This shaft carries a wafer turret and leads vacuum to its three arms while turning. Heights count from the base's top, angles from the key.

- Bearings: bore 15 mm at −10 to −3, with an M15 × 1 nut below, down to −15; bore 25 mm at 56 to 63.
- Index wheel: bore 15 mm, heights 10 to 18, key 5 × 5 × 10 mm.
- Union: O-rings, 22 mm inside, at 32.5, 38.5, 44.5 and 50.5. Vacuum enters between them at 35.5, 41.5 and 47.5.
- Turret: socket 24 mm, from 64 to its floor at 77. Ports on radius 7.5 at 310°, 70° and 190°, in the order of the entries, each with an O-ring 3 × 1 mm; 5 mm dowel at 250° on the same radius; central M6 screw.
- Fitting: from above, through the seals.
- Passages: separate, at least 1.5 mm, for −80 kPa.
- Torque 22 N m in a jam, estimated.
- Clean air; 60 a year.

The shaft enters from above, so its diameters fall from 25 to 22, 18 and 15 mm on the way down. A cone from 18 to 22 mm opens the O-rings gently. A 28 mm collar rests on the upper bearing.

It is turned from 303 stainless. Bearing seats, journal and spigot are ground in one holding.

Three 2.5 mm drillings run down from the top face, each to its own 2 mm cross hole. There the journal is necked to 21.3 mm, so the holes' edges cannot cut the seals that pass over them.

The turret sits on the top face. Recesses 0.78 mm deep squeeze the 1 mm port seals by 22%. A reamed hole for the dowel fixes the arms' angle to the key.

The keyway leaves a 12 mm core in the 15 mm shaft. In a jam it bears 22 N m / 339 mm³ = 65 MPa in shear, which is acceptable for a rare event.

The model, in build123d:

```python
"""Spindle."""

from collections import namedtuple
from math import atan2, cos, degrees, hypot, radians, sin
from build123d import *

UP = (0, 0, 1)
DOWN = (0, 0, -1)
RIGHT = (1, 0, 0)
BACK = (0, 1, 0)
CUT = Mode.SUBTRACT


def polar(radius, angle, *height):
    return (radius * cos(radians(angle)), radius * sin(radians(angle)), *height)


Screws = namedtuple("Screws", "standard d length way seats sunk washer split", defaults=[0, False, 0])
CAP = "ISO4762"
PIN = "ISO2338"
PITCH = {2: 0.4, 2.5: 0.45, 3: 0.5, 4: 0.7, 5: 0.8, 6: 1}
BEARINGS = {"686": (6, 8.2, 13, 5), "6003": (17, 22.8, 35, 10), "6805": (25, 28.8, 37, 7), "6902": (15, 19.2, 28, 7), "6903": (17, 21.2, 30, 7),
            "thin": (114.3, 118.7, 127, 6.35)}  # bore, inner ring, outside, width
LOCATE = 0.01
SQUEEZE = 0.22
FINE_PITCH = 1
STATIONS = (250, 10, 130)
BASE_THICK = 15
INDEX_WHEEL_Z = (10, 18)
KEY = 5
KEY_FLOOR = 4.5
KEY_ENDS = (INDEX_WHEEL_Z[0], INDEX_WHEEL_Z[0] + 10)
UNION_Z = (29.5, 63)
JOURNAL_D = 22
GROOVE_Z = (35.5, 41.5, 47.5)
PASSAGE = 2.5
SPINDLE_DRILLINGS = 7.5
PORT_RECESS = 5
PORT_RECESS_DEEP = 1 - SQUEEZE
JOURNAL_NECK = (21.3, 2.4, 4.4)  # across, and wide at root and rim: it keeps a cross hole's edge off the seals that pass over it
CROSS_HOLE = 2
SPINDLE_BEARINGS = (-10, 56)
SPINDLE_NECK = 18
SPIGOT_D = 24
SPIGOT_TOP = 77
SPINDLE_COLLAR, COLLAR_TOP = 28, 63.8  # on the upper bearing
SPINDLE_END, SPINDLE_RELIEF, JOURNAL_FOOT = -BASE_THICK, SPINDLE_BEARINGS[0] + 2.2, 30.5
SPINDLE_PASSAGES = [(station + 60, z) for station, z in zip(STATIONS, GROOVE_Z)]
CORE_Z = (64, 213)
CORE_SCREW = Screws(CAP, 6, 30, DOWN, [(0, 0, SPIGOT_TOP + 20)], CORE_Z[1] - SPIGOT_TOP - 20)
CORE_DOWEL = Screws(PIN, 5, 10, UP, [(SPINDLE_DRILLINGS, 0, SPIGOT_TOP - 6)])  # times the arms to the spindle's key


def outline(corners):
    """A polygon; a third number rounds that corner."""
    with BuildSketch() as sketch:
        with BuildLine():
            Polyline([c[:2] for c in corners], close=True)
        make_face()
        for x, y, radius in (c for c in corners if len(c) == 3):
            fillet(sketch.vertices().sort_by_distance((x, y, 0))[0], radius)
    return sketch.sketch


def prism(shape, span, axis="z", mode=Mode.ADD):
    """Extrudes corners or a sketch, drawn in (x, y), (x, z) or (y, z), over a span of the third axis."""
    plane, way = {"z": (Plane.XY, UP), "y": (Plane.XZ, BACK), "x": (Plane.YZ, RIGHT)}[axis]
    sketch = outline(shape) if isinstance(shape, list) else shape
    extrude(Pos(Vector(way) * span[0]) * (plane * sketch), span[1] - span[0], dir=way, mode=mode)


def turned(profile, mode=Mode.ADD):
    """Revolves (diameter, z) corners about z."""
    revolve(Plane.XZ * outline([(d / 2, *rest) for d, *rest in profile]), Axis.Z, mode=mode)


def rounds(starts, way, d, length, mode=Mode.ADD):
    with Locations(*[Plane(start, z_dir=way) for start in starts]):
        Cylinder(d / 2, length, align=(Align.CENTER, Align.CENTER, Align.MIN), mode=mode)


def drill(starts, way, d, depth):
    rounds(starts, way, d, depth, CUT)


def groove(paths, width):
    with BuildSketch() as sketch:
        for a, b in (pair for path in paths for pair in zip(path, path[1:])):
            with Locations(((a[0] + b[0]) / 2, (a[1] + b[1]) / 2)):
                SlotCenterToCenter(hypot(b[0] - a[0], b[1] - a[1]), width, rotation=degrees(atan2(b[1] - a[1], b[0] - a[0])))
    return sketch.sketch


def moved(screws, place):
    return screws._replace(way=tuple(direction(place, screws.way)), seats=[tuple((place * Pos(s)).position) for s in screws.seats])


def direction(place, way):
    return (place * Pos(way)).position - place.position


def tap(*sets, through=0):
    """Tapped holes: the thread runs 1.5 pitches past the screw's tip, and the drill 3 more."""
    for s in sets:
        drill(s.seats, s.way, s.d, s.length + 1.5 * PITCH[s.d] + through)
        if not through:
            drill(s.seats, s.way, s.d - PITCH[s.d], s.length + 4.5 * PITCH[s.d])


def ream(*sets):
    """Reamed holes H7, 1 longer than the dowel at each end; the drill goes 1.5 further."""
    for s in sets:
        for d, past in ((s.d, 1), (s.d - 0.2, 2.5)):
            drill([Vector(seat) - Vector(s.way) * past for seat in s.seats], s.way, d, s.length + 2 * past)


def stud(d, shoulder, tip, pitch=None):
    """Corners of a turned thread, from its relief at the shoulder to its chamfered tip."""
    pitch, way = pitch or PITCH[d], 1 if tip > shoulder else -1
    root, relief = d - 1.4 * pitch, shoulder + way * 2 * pitch
    return [(root, shoulder), (root, relief), (d, relief), (d, tip - way * 0.7 * pitch), (root, tip)]


SPINDLE_DOWEL = moved(CORE_DOWEL, Rot(0, 0, STATIONS[0]))

low, high, spigot = BEARINGS["6902"][0], BEARINGS["6805"][0], SPIGOT_D - LOCATE
neck, root, rim = JOURNAL_NECK
necks = [corner for z in GROOVE_Z for corner in ((JOURNAL_D, z - rim / 2), (neck, z - root / 2), (neck, z + root / 2), (JOURNAL_D, z + rim / 2))]
with BuildPart() as p:
    turned([(0, SPINDLE_END), *stud(low, SPINDLE_RELIEF, SPINDLE_END, FINE_PITCH)[::-1], (low, SPINDLE_RELIEF), (low, INDEX_WHEEL_Z[1]), (SPINDLE_NECK, INDEX_WHEEL_Z[1]),
            (SPINDLE_NECK, JOURNAL_FOOT - 4), (JOURNAL_D, JOURNAL_FOOT), *necks, (JOURNAL_D, SPINDLE_BEARINGS[1]), (high, SPINDLE_BEARINGS[1]), (high, UNION_Z[1]),
            (SPINDLE_COLLAR, UNION_Z[1]), (SPINDLE_COLLAR, COLLAR_TOP), (spigot, COLLAR_TOP), (spigot, SPIGOT_TOP - 1), (SPIGOT_D - 0.6, SPIGOT_TOP), (0, SPIGOT_TOP)])
    prism(groove([[(0, z) for z in KEY_ENDS]], KEY), (KEY_FLOOR, SPINDLE_NECK / 2), "x", CUT)
    for angle, z in SPINDLE_PASSAGES:  # one vacuum passage for each arm
        mouth = polar(SPINDLE_DRILLINGS, angle, SPIGOT_TOP)
        drill([mouth], DOWN, PORT_RECESS, PORT_RECESS_DEEP)
        drill([mouth], DOWN, PASSAGE, SPIGOT_TOP - z + 2)
        drill([polar(SPINDLE_DRILLINGS, angle, z)], polar(1, angle, 0), CROSS_HOLE, SPIGOT_D / 2)
    tap(CORE_SCREW)
    ream(SPINDLE_DOWEL)

result = p.part
```
